Two ribs stiffen the deck that carries the swivel drive and the tower. They run fore and aft beneath it, one on each side of the drive's centre.

Datum: swivel axis and deck underside; x toward the truck. The deck is 20 mm thick, and over the cylinder 200 mm of its width belong to each rib. Cheeks close both ends, with inner faces at x ±245. Below, 104 mm is free.

A cylinder of 50 mm diameter crosses under the deck at x 170, its axis 52.5 mm down. Its valve block hangs beneath it, 52 mm wide over the fittings. Both ribs slide along this cylinder.

With the loaded tower turned to one side, a bearing there pushes up with as much as 25 kN at x −287 or 22 kN at x 287, and the rib on that side may take it alone. The drive's foot has a radius of 130. Forty pieces a year.

The depth should follow the bending, which grows from the front cheek toward the drive. I cut the rib from 30 mm S355 plate, 490 mm long. It is 37 mm deep at the front cheek, 81 at x −75 and 93 at the rear, which leaves 11 mm free below.

At the edge of the drive's foot the moment is 25 kN × 157 mm = 3.9 kN·m. The rib is 67 deep there; with a strip of deck no wider than itself, it sees 104 MPa.

The cylinder needs a notch 56 mm wide, with 3 mm of play round the tube. It is open at the bottom for the valve block. Only 24.5 mm of rib stays above it, and this is why the plate is 30 thick. The moment there is 22 kN × 117 mm = 2.6 kN·m, which gives about 170 MPa with the 200 mm of deck. Corner radii of 27 make the top of the notch almost a half circle.

The model, in build123d:

```python
"""Shift rib, drawn flat with y up: the swivel axis is at x 160, the deck's underside at y 309."""

import math
from build123d import *

TRAVEL = 250  # reach, side shift and lift
SWIVEL_X = 160
CHEEK = 20
CHANNEL_W = 103
LEAD_IN = 0.5
PIN = 20
BIG_PIN = 25
EYE_W = 25
REACH_TOP = 205
SHIFT_HALF = 265
SHIFT_Z = REACH_TOP + CHANNEL_W / 2
SHIFT_CYL_X = 330
SLIDE_CYL = (40, 25, 50, 420, TRAVEL, PIN, EYE_W, 25)
DECK_Z = 309
SHIFT_BOTTOM = 216
SHIFT_RIB = 30
CUT = Mode.SUBTRACT


def outline(*corners, mode=Mode.ADD):
    """A polygon in the open sketch; a third number rounds that corner."""
    face = Face(Wire.make_polygon([c[:2] for c in corners]))
    for x, y, *radius in corners:
        if radius:
            face = face.fillet_2d(radius[0], [min(face.vertices(), key=lambda v: math.hypot(v.X - x, v.Y - y))])
    add(face, mode=mode)


def discs(points, d, mode=Mode.ADD):
    with Locations(*points):
        Circle(d / 2, mode=mode)


def holes(points, d):
    discs(points, d, CUT)


def window(at, w, h, r):
    with Locations(at):
        RectangleRounded(w, h, r, mode=CUT)


def lead_in(part, *diameters, size=LEAD_IN):
    """Chamfers both mouths of the holes that take a pin or a bush."""
    mouths = [e for e in part.edges().filter_by(GeomType.CIRCLE) if e.is_closed and any(abs(2 * e.radius - d) < 1e-6 for d in diameters)]
    if mouths:
        chamfer(mouths, size)


def plate(thickness, corners, *hole_sets, windows=(), fits=(PIN, BIG_PIN)):
    """A flat piece from its outline, sets of (points, diameter), and windows (place, width, height, radius)."""
    with BuildPart() as flat:
        with BuildSketch():
            outline(*corners)
            for points, d in hole_sets:
                holes(points, d)
            for opening in windows:
                window(*opening)
        extrude(amount=thickness)
        lead_in(flat, *fits)
    return flat.part


x0, x1, low, gap = SWIVEL_X - SHIFT_HALF + CHEEK, SWIVEL_X + SHIFT_HALF - CHEEK, SHIFT_BOTTOM, SLIDE_CYL[2] / 2 + 3
notch = [(SHIFT_CYL_X - gap, low), (SHIFT_CYL_X - gap, SHIFT_Z + gap, gap - 1), (SHIFT_CYL_X + gap, SHIFT_Z + gap, gap - 1), (SHIFT_CYL_X + gap, low)]

result = plate(SHIFT_RIB, [(x0, low + 56), (x0 + 170, low + 12, 60), *notch, (x1, low), (x1, DECK_Z), (x0, DECK_Z)])
```
